- Closes the service opening under a drone's fuses and contactor; it comes off for maintenance.
- Datum: centre of the opening, x aft. The opening is 354 × 168 mm with 20 mm corner radii, in a gently curved belly skin 1.8 mm thick. The panel must continue its surface.
- A frame inside the opening reaches 14 mm inward. It carries a foam seal 10 to 13.6 mm in from the edge.
- The frame takes 2.9 mm tapping screws at x 0, ±75 and ±150 with y ±78.5, and at x ±171.5 with y 0.
- Four 14 mm posts pass through at x −90 and +20, y ±40. A payload plate of 134 × 104 × 5 mm is screwed to their lower ends, 3 mm under the panel, and comes off before it.
- Electrical parts hang down to 20 mm above the skin's inner face.
- Load: seal pressure, and about 25 N of air load.
- Rain and spray from below. 60 a year.

The panel is curved, thin and needed 60 times a year, so I print it in PA12 powder and paint it. A forming tool would still leave ribs and screw seats to add.

The plate is 1.8 mm thick like the skin round it, and 0.4 mm smaller than the opening on every side. A plate this thin would bow between screws and let the seal open. A rib 2 mm wide therefore runs all round inside, 7 mm high. It starts 14.5 mm in from the edge, so it drops inside the frame with 0.5 mm to spare, and it stays 13 mm below the electrical parts.

Twelve screw holes of 3.4 mm have small round seats, 1.2 mm proud of the outer face, which give the heads a flat bearing on the curved surface. The screws centre the panel within 0.25 mm, so its edge stays clear of the skin. The posts pass through 15 mm holes with 0.5 mm all round, so the panel carries none of their load. These gaps stay open to drain and vent the fuselage; the payload plate covers them against spray from straight below.

The part in build123d (millimetres):

```python
"""Belly panel, built where it stands on the aircraft: x runs aft from the nose, z up from the ground.
The centre of the opening is at x = 985, y = 0, and the skin's inner face there at z = 268.8."""

import math
from bisect import bisect
from collections import namedtuple
from functools import cache
from build123d import *

HULL_WALL = 1.8
WING_WALL = 0.5
SEAM = 0.8  # the gap round the panel is half of this
ROOT_Y = 362
CHINE_Z = [(0, 477), (112, 483), (290, 498), (452, 515), (585, 533), (695, 551), (756, 559), (795, 561), (1050, 552.5), (1280, 545), (1350, 538), (1453, 511), (1575, 484), (1730, 454)]
CROWN_Z = [(2, 477), (8, 486), (30, 502), (112, 538), (259, 577), (450, 605), (640, 618), (770, 620), (906, 621), (1207, 609), (1281, 604), (1400, 590), (1500, 567), (1600, 528), (1680, 485), (1729, 454.2)]
KEEL_Z = [(2, 477), (8, 467), (30, 448), (112, 396), (210, 350), (350, 304), (515, 275), (750, 268), (1150, 270), (1400, 274), (1500, 281), (1580, 301), (1650, 348), (1700, 408), (1729, 454.2)]
POD_WIDTH = [(2, 0), (8, 14), (30, 35), (112, 86), (290, 151), (452, 180), (620, 199), (800, 210), (1050, 208), (1300, 186), (1400, 163), (1575, 100), (1722, 29), (1729, 0)]
BLEND_WIDTH = {1: [(0, 0), (650, 0), (850, 20), (1100, 12), (1385, 0), (1730, 0)], -1: [(0, 0), (660, 0), (900, 16), (1150, 16), (1385, 0), (1730, 0)]}  # by so much the pod runs out into the wing, above and below
BLEND_POWER = [(0, 1), (480, 1), (740, 2), (1000, 2), (1300, 1.7), (1490, 1), (1730, 1)]
FULLNESS = {1: 2.45, -1: 3.2}  # of the sections above and below the chine
FRONT_FILLET = 130
REAR_FILLET = 85
STUB_FADE = [(0, 0), (470, 0), (780, 1), (1410, 1), (1480, 0), (1730, 0)]
Panel = namedtuple("Panel", "y le te z incidence camber thickness wall")
WING = Panel((ROOT_Y, 2290), (795, 888), (1313, 1160), (561, 569), 1.9, 0.028, 0.131, WING_WALL)
MID_X = 790
REAR_X = 1180
WALL_Y = 99.5
POST = 14
POST_Y = 40
PAYLOAD_X = 950
PAYLOAD_POSTS = [(PAYLOAD_X + x, y) for x in (-55, 55) for y in (-POST_Y, POST_Y)]
PANEL_X = 985
PANEL = (354, 168)
PANEL_RADIUS = 20
PANEL_LEDGE = 14
PANEL_SCREWS = [(PANEL_X + 75 * k, way * (PANEL[1] / 2 - 5.5)) for k in range(-2, 3) for way in (-1, 1)] + [(PANEL_X + way * (PANEL[0] / 2 - 5.5), 0) for way in (-1, 1)]
SPAR_Z = 571
UP = (Align.CENTER, Align.CENTER, Align.MIN)


def curve(rows):
    """A fair curve through rows of (x, value) that never overshoots them."""
    xs, vs = zip(*sorted(rows))
    steps = [b - a for a, b in zip(xs, xs[1:])]
    rates = [(b - a) / h for a, b, h in zip(vs, vs[1:], steps)]
    inner = [3 * (g + h) / ((2 * h + g) / p + (h + 2 * g) / q) if p * q > 0 else 0 for p, q, g, h in zip(rates, rates[1:], steps, steps[1:])]
    slopes = [rates[0], *inner, rates[-1]]

    def value(x):
        k = min(max(bisect(xs, x) - 1, 0), len(steps) - 1)
        t, h = min(max((x - xs[k]) / steps[k], 0), 1), steps[k]
        return (1 + 2 * t) * (1 - t) ** 2 * vs[k] + t * (1 - t) ** 2 * h * slopes[k] + t * t * (3 - 2 * t) * vs[k + 1] + t * t * (t - 1) * h * slopes[k + 1]

    return value


def spline(points):
    return Edge.make_spline(list(points), parameters=list(range(len(points))))


def along(panel, pair, y):
    return pair[0] + (pair[1] - pair[0]) * (y - panel.y[0]) / (panel.y[1] - panel.y[0])


def ordinate(panel, s, side):
    """Height of a NACA four-digit section over its chord line, as a share of the chord; side 1 is the upper face."""
    s = min(max(s, 0), 1)
    half = 5 * panel.thickness * (0.2969 * s**0.5 - 0.126 * s - 0.3516 * s**2 + 0.2843 * s**3 - 0.1036 * s**4)
    return panel.camber * ((0.8 * s - s * s) / 0.16 if s < 0.4 else (0.2 + 0.8 * s - s * s) / 0.36) + side * half


chine_z, crown_z, keel_z, pod_width, blend_power, stub_fade = map(curve, (CHINE_Z, CROWN_Z, KEEL_Z, POD_WIDTH, BLEND_POWER, STUB_FADE))
blend_width = {side: curve(rows) for side, rows in BLEND_WIDTH.items()}


def inside_edges(x, y):
    """How far a point lies inside the front and the rear edge of the planform, where a fillet joins pod and wing."""
    behind = (x - along(WING, WING.le, y), along(WING, WING.te, y) - x)
    return [math.hypot(max(d + r, 0), max(pod_width(x) - y + r, 0)) - r for d, r in zip(behind, (FRONT_FILLET, REAR_FILLET))]


def hull_z(x, y, side):
    """Height of the inside of the upper (1) or lower (-1) fuselage shell: the pod, blended into the wing's root section."""
    y, chord, crest = abs(y), WING.te[0] - WING.le[0], 0.33 if side > 0 else 0.2
    front, rear = inside_edges(x, y)
    stub = chord * ordinate(WING, min(front / chord, crest), side) * ordinate(WING, max(1 - rear / chord, crest), side) / ordinate(WING, crest, side)
    pod = max(1 - (y / max(pod_width(x) + blend_width[side](x), 0.01)) ** (FULLNESS[side] * blend_power(x) ** 0.5), 0) ** blend_power(x)
    return chine_z(x) + pod * ((crown_z if side > 0 else keel_z)(x) - chine_z(x)) + (1 - pod) * stub * stub_fade(x)


def prism(sketch, low=-200, high=800):
    """What stands over a sketch on the XY plane, between two heights."""
    return Solid.extrude(sketch.faces()[0].translate((0, 0, low)), (0, 0, high - low))


def panel_plan(outer, inner=None):
    """The belly's opening grown by outer, less the same grown by inner."""
    with BuildSketch() as plan:
        with Locations((PANEL_X, 0)):
            for grow, mode in ((outer, Mode.ADD), (inner, Mode.SUBTRACT)):
                if grow is not None:
                    RectangleRounded(PANEL[0] + 2 * grow, PANEL[1] + 2 * grow, PANEL_RADIUS + grow, mode=mode)
    return plan.sketch


def panel_layer(plan, low, high):
    """What stands over a plan between two heights above the inner face of the belly skin, which is continued across the opening."""
    rows = [[Vector(x, y, hull_z(x, y, -1) + low) for y in spread(-WALL_Y, WALL_Y, 20)] for x in spread(MID_X, REAR_X, 20)]
    return Solid.extrude(Shell.make_loft([Wire([spline(row)]) for row in rows]).face(), (0, 0, high - low)) & prism(plan)


def panel_screws():
    """Under the heads."""
    return [(x, y, hull_z(x, y, -1) - HULL_WALL - 1.2) for x, y in PANEL_SCREWS]


@cache
def make_belly_panel():
    plate, rib = panel_layer(panel_plan(-SEAM / 2), -HULL_WALL, 0), panel_layer(panel_plan(-PANEL_LEDGE - 0.5, -PANEL_LEDGE - 2.5), -1, 7)
    with BuildPart() as panel:
        add([plate, rib])
        with Locations(*panel_screws()):
            Cylinder(3.2, 2.1, align=UP)
            Hole(1.7)
        with Locations(*PAYLOAD_POSTS):
            Cylinder((POST + 1) / 2, SPAR_Z, align=UP, mode=Mode.SUBTRACT)
    return panel.part


def spread(start, end, count):
    return [start + (end - start) * k / count for k in range(count + 1)]


result = make_belly_panel()
```
